A powered glove and its forearm sleeve must stay together when they are put on, taken off or hung up. This part is the tie between them, on the palm side of the wrist.

- Datum: the wrist's bending axis passes through x = 11, y = 0. The hand lies toward -x, the palm side toward -y.
- Glove end: sewn to the back of a palm bar, a flat face at y = -12.6 from x = -91 to -70. The bar is hard plastic, 6 mm thick, and the thread goes through two 1.5 mm holes in it, at x = -86 and -81. They lie 9 mm from the strap's edge on the little finger's side.
- Sleeve end: sewn to the outside of a cloth liner, at about y = -13.3 near x = 58.
- At the wrist it passes at about y = -14, on the skin side of five 3 mm cable conduits.
- The wrist bends back by up to 60 degrees, and the tie must not hold it.
- Load: the hanging sleeve, 0.8 kg. The drive's forces take another path.
- Sweat; 50 a year.

The load is small: 8 N on a 15 x 0.8 mm strap is 0.7 MPa. What decides the shape is movement. Bending the wrist back by 60 degrees lengthens the path by 1.05 × 14 mm, or about 15 mm, and webbing does not stretch.

Elastic would follow, but would pull on the wrist all day. I use plain webbing, hot cut and set over a form, with a fold standing out from the liner between x = 36 and 43. After its rounded corners the fold holds about 16 mm more than the straight way, so it covers the movement with 1 mm to spare.

From there the strap runs flat past the wrist and rises gently to the back of the bar, where it lies along the full 21 mm and is sewn through the bar's two holes, at 4 N each. At 15 mm wide and 0.8 mm thick it makes a flat layer between skin and conduits.

CAD program (FreeCAD, mm):

```python
"""Anchor strap. Keeps glove and sleeve together, under the conduits"""

import math
import FreeCAD as App
import Part
from FreeCAD import Vector

CLOTH = 1.0
FACING = 0.8  # bands and panels that are sewn on top of others
LINING = 0.4
CUFF_X = 4
PALM_FRONT = 20
BAR_X0 = -91
BAR_THICK = 6
BAR_Y = CLOTH + LINING - PALM_FRONT
BAR_BACK = BAR_Y + BAR_THICK
ANCHOR_PATH = [(58, -13.3), (44, -14.1), (43, -26.5), (36, -26.5), (35, -14.7), (22, -15.5), (CUFF_X, -13.5), (-20, -13.5), (-44, BAR_BACK + FACING),
               (BAR_X0, BAR_BACK + FACING)]
ANCHOR_WIDTH = 15


def folds(path, thickness):
    """For a strap whose right face follows the corners (x, y) or (x, y, radius) of path: (turn to the left in degrees, that face's radius, length that the bend takes from each side) at each corner."""
    out = []
    for a, b, c in zip(path, path[1:], path[2:]):
        turn = (math.atan2(c[1] - b[1], c[0] - b[0]) - math.atan2(b[1] - a[1], b[0] - a[0]) + math.pi) % (2 * math.pi) - math.pi
        room = (min(math.dist(a[:2], b[:2]), math.dist(b[:2], c[:2])) - 1.3 * thickness) / 2
        radius = b[2] if b[2:] else min(math.floor(2 * room / math.tan(abs(turn) / 2)) / 2, 60)
        out.append((math.degrees(turn), radius, radius * math.tan(abs(turn) / 2)))
    return out


path = ANCHOR_PATH
thickness = FACING
width = ANCHOR_WIDTH

bends, path = folds(path, thickness), [Vector(p[0], p[1], 0) for p in path]
ways = [(b - a).normalize() for a, b in zip(path, path[1:])]
lefts = [Vector(-w.y, w.x, 0) for w in ways]
edges = []
for side in (0, thickness):
    here = path[0] + lefts[0] * side
    for k, (turn, _, back) in enumerate(bends):
        start = path[k + 1] - ways[k] * back + lefts[k] * side
        end = path[k + 1] + ways[k + 1] * back + lefts[k + 1] * side
        if (start - here).Length > 0.001:
            edges.append(Part.LineSegment(here, start).toShape())
        chord = end - start
        middle = (start + end) * 0.5 + Vector(chord.y, -chord.x, 0) * (math.tan(math.radians(turn) / 4) / 2)
        edges.append(Part.Arc(start, middle, end).toShape())
        here = end
    edges.append(Part.LineSegment(here, path[-1] + lefts[-1] * side).toShape())
for k in (0, -1):
    edges.append(Part.LineSegment(path[k], path[k] + lefts[k] * thickness).toShape())
profile = Part.Face(Part.Wire(Part.sortEdges(edges)[0]))
webbing = profile.extrude(Vector(0, 0, width))

result = webbing
Part.show(result)
```
